- Passes the push of a cycloidal disc to a fixed pin. Its wall decides part of a robot joint's backlash.
- The pin is 10.970 mm when clamped; 0.03 mm of play on it is wanted for grease.
- The disc's hole is 16.2 mm. Its centre circles the pin's at 0.6 mm, up to 3,600 times a minute.
- On the loaded side 0.002 mm must stay free between pin, roller and hole. Each further 0.001 mm costs 0.2 arcmin.
- Holes, pins and throw vary: the wall needed is between 0.006 mm under and 0.015 mm over nominal.
- Two rollers share a length of 22.2 mm on each pin.
- Push: 1.43 kN at rated torque, 7.2 kN in an emergency stop.
- 36,000 a year.

Only the wall lies between pin and hole under load, so the wall is the size to control. It follows from the neighbours: 16.2 / 2 - 0.6 - 10.970 / 2 - 0.002 = 2.013 mm. With a bore of 11 mm the outside is 15.026 mm.

No single size suits every hole. The rollers are ground inside and outside and sorted by wall in steps of 0.001 mm, and each is picked for its own hole. The bore's play needs no such care, as it falls on the unloaded side and adds no backlash.

100Cr6, turned from tube and hardened through, suits a thin ring that rolls outside and slides inside.

Each roller is 10.9 mm long, so two leave 0.4 mm of the shared length free. All edges have 0.3 mm chamfers, which keep them from scraping off the grease or catching in the hole.

The part in CadQuery (millimetres):

```python
"""Carrier roller."""

import cadquery as cq

SMALL_EDGE = 0.3
THROW = 0.6
DISC_HOLE = 16.2
PIN_D = 11
PIN_MATCH = 0.003           # tolerance zone of a disc's hole about its own pin's seat
PIN_PLAY = 0.03
ROLLER_L, ROLLER_RUNOUT = 10.9, 0.001           # the wall is even within ROLLER_RUNOUT
ROLLER_GAP = (PIN_MATCH + ROLLER_RUNOUT) / 2    # takes all that changes round the orbit
ROLLER_WALL = DISC_HOLE / 2 - THROW - (PIN_D - PIN_PLAY) / 2 - ROLLER_GAP
ROLLER_D = PIN_D + 2 * ROLLER_WALL

roller = (
    cq.Workplane("XY")
    .circle(ROLLER_D / 2)
    .circle(PIN_D / 2)
    .extrude(ROLLER_L)
    .faces("|Z")
    .edges()
    .chamfer(SMALL_EDGE)
)

result = roller
```
